A gauging fixture stands on a robot's base plate. Two screws hold its rear, and its right edge needs holding down from outside, without a hole in the fixture.

- An M6 thread goes through the 18 mm base plate. Take its axis and the plate's top as datum.
- The fixture's edge is 8 mm to the left of that axis, and its top 17 mm up.
- The edge can lie a few millimetres to the right when the fixture is set anew.
- Hold the edge down with at least 500 N, with the screw tightened to 3 kN.
- Don't mark the fixture's top with a sharp corner.
- The fixture weighs about 6 kg and is moved by hand now and then.
- Quantity: 100 a year.

I use a bridge: a toe on the fixture, a heel on the base plate and the screw between them. The heel is 17 mm high, the same as the fixture, so the toe lies flat as long as both heights are true. If the heel comes out a tenth higher, the toe bears on its tip, where a sharp corner would mark the fixture. The tip's lower edge is therefore rounded to 1 mm.

The toe reaches 20 mm over the edge. In the worst case it bears only at its tip, where the rounding begins, 27 mm from the screw. The clamp then leans toward the fixture and stands on the heel's inner edge, 9 mm away on the other side. The toe still gets 3,000 x 9 / 36 = 750 N. Bending at the screw is greatest with the clamp drawn back 8 mm, where these levers are 19 and 17 mm: the toe gets 3,000 x 17 / 36 = 1,420 N, and 1,420 x 19 = 27.0 N m. The 15 mm of height below the screw's seat, 13.4 mm wide beside the slot, gives 502 mm³ and 54 MPa, which is low for 6061-T6.

The side outline is milled from plate, 20 mm wide, with a 4.5 mm radius inside the heel. A slot lets the clamp draw back 8 mm when the fixture lies further right. A 5 mm deep seat takes most of the screw's head.

CAD program (CadQuery, mm):

```python
"""Toe clamp."""

import cadquery as cq

CLEARANCE = {2: 2.4, 3: 3.4, 4: 4.5, 5: 5.5, 6: 6.6}  # ISO 273 medium
COUNTERBORE = {3: 6.5, 4: 8, 5: 9.5, 6: 11}
CLAMP_W = 20
CLAMP_SLOT = 8
CLAMP = [(-28, 17), (9, 17), (9, 0), (16, 0), (16, 20), (9, 37), (-8, 37), (-24, 29), (-28, 22)]

CLAMP_TOP, CLAMP_SEAT = CLAMP[5][1], 5

clamp = (
    cq.Workplane("XZ")
    .polyline(CLAMP)
    .close()
    .extrude(CLAMP_W / 2, both=True)
    .edges(cq.selectors.NearestToPointSelector((CLAMP[1][0], 0, CLAMP[1][1])))
    .fillet(4.5)
    .edges(cq.selectors.NearestToPointSelector((CLAMP[0][0], 0, CLAMP[0][1])))
    .fillet(1)  # the toe may bear on its tip alone
)
for width, depth in ((COUNTERBORE[6], CLAMP_SEAT), (CLEARANCE[6], CLAMP_TOP)):
    slot = (
        cq.Workplane("XY", origin=(-CLAMP_SLOT / 2, 0, CLAMP_TOP))
        .slot2D(CLAMP_SLOT + width, width)
        .extrude(-depth)
    )
    clamp = clamp.cut(slot)

result = clamp
```
